A prosthetic foot needs a spring member that leads the load from its sole blade up to the ankle adapter. The datum is the line where the sole blade's top face meets the plane of the adapter's upright rear face.

- Sole blade: 48 mm wide, with two M5 bolts 102 mm ahead of the datum, 9.5 to either side of the middle.
- Adapter: its face bears from 75 mm up, with M8 threads at 88 and 104 mm. The bolts come from behind, with heads 4.4 mm high and 14 across.
- A sock leaves 13 mm behind the adapter's face, heads included.
- Load: 1,250 N upward under the ball of the foot, 141 mm ahead, for 2 million steps; at times under the toe's tip, 177 mm ahead.
- Damp and sweat.
- 1,500 a year, at low cost.

Cost rules out a laminate, so this is a bent steel strip: 42CrMo4 cut by laser, bent through 90° and drilled while soft, then hardened to 46 HRC, shot-peened and painted. The laser leaves a hard, brittle edge, and the bend stretches the outside by 11%, so the cut edges are ground round before bending. This steel hardens right through at this thickness.

The upright decides the thickness. Its worst section is at the adapter's lower edge, where it is 45.1 mm wide. At 7.94 mm thick, the ball load gives 1,250 × 145 / (45.1 × 7.94² / 6) = 383 MPa, and the toe's tip 477. I allow 570 for a load from zero. At 6 mm the ball load alone would give 665. With bolt heads, 12.3 of the 13 mm behind the adapter are used.

The inner bend radius is 32 mm. That keeps the lower leg flat on the sole blade until 70 mm behind the M5 bolts. The blade is 48 mm wide at the bend and tapers to both ends. The rims of its holes are chamfered by 0.3 mm on the side that toe loads stretch.

CAD program (CadQuery, mm):

```python
"""Upper blade A.

x points backward and z up. The origin is where the planes of the underside and of the upright's rear face meet, 7.94 mm behind the brief's datum.
"""

import cadquery as cq

BOLT_SIDE, HOLE_CHAMFER = 9.5, 0.3
UPPER_THICKNESS, UPPER_RADIUS = 7.94, 32  # the tight bend lets an upper blade back the lower one far toward the heel
BOLTS_A = 44
MOUNT_A = (88, 104)
UPPER_CORNER_A = 154

before, after, width = 136, 116, 48
ends = (8, 8)  # corner radius at the toe and at the other end
tapers = (7, 6)  # by how much each edge runs in, from the bend to the toe and to the other end
parallel = 22  # how far past the bend it keeps its full width

t, half = UPPER_THICKNESS, width / 2
run = UPPER_RADIUS + t
tip, end = (half - taper for taper in tapers)

toe = (
    cq.Workplane("XY")
    .polyline([(-before, -tip), (-run, -half), (-run, half), (-before, tip)])
    .close()
    .extrude(t)
    .edges("|Z and <X")
    .fillet(ends[0])
)
bend = (
    cq.Workplane("YZ", origin=(-run, 0, 0))
    .moveTo(0, t / 2)
    .rect(width, t)
    .revolve(90, (0, run), (-1, run))
)
upright = (
    cq.Workplane("YZ")
    .polyline([
        (-half, run), (half, run), (half, run + parallel),
        (end, after), (-end, after), (-half, run + parallel),
    ])
    .close()
    .extrude(-t)
    .edges("|X and >Z")
    .fillet(ends[1])
)

# An upper blade's holes, chamfered on the side that a load on the toe stretches.
result = (
    toe.union(bend)
    .union(upright)
    .faces("<Z")
    .workplane(origin=(0, 0, 0))
    .pushPoints([(BOLTS_A - UPPER_CORNER_A, side * BOLT_SIDE) for side in (-1, 1)])
    .cskHole(5.5, 5.5 + 2 * HOLE_CHAMFER, 90)
    .faces(">X")
    .workplane(origin=(0, 0, 0))
    .pushPoints([(0, u) for u in MOUNT_A])
    .cskHole(9, 9 + 2 * HOLE_CHAMFER, 90)
)
```
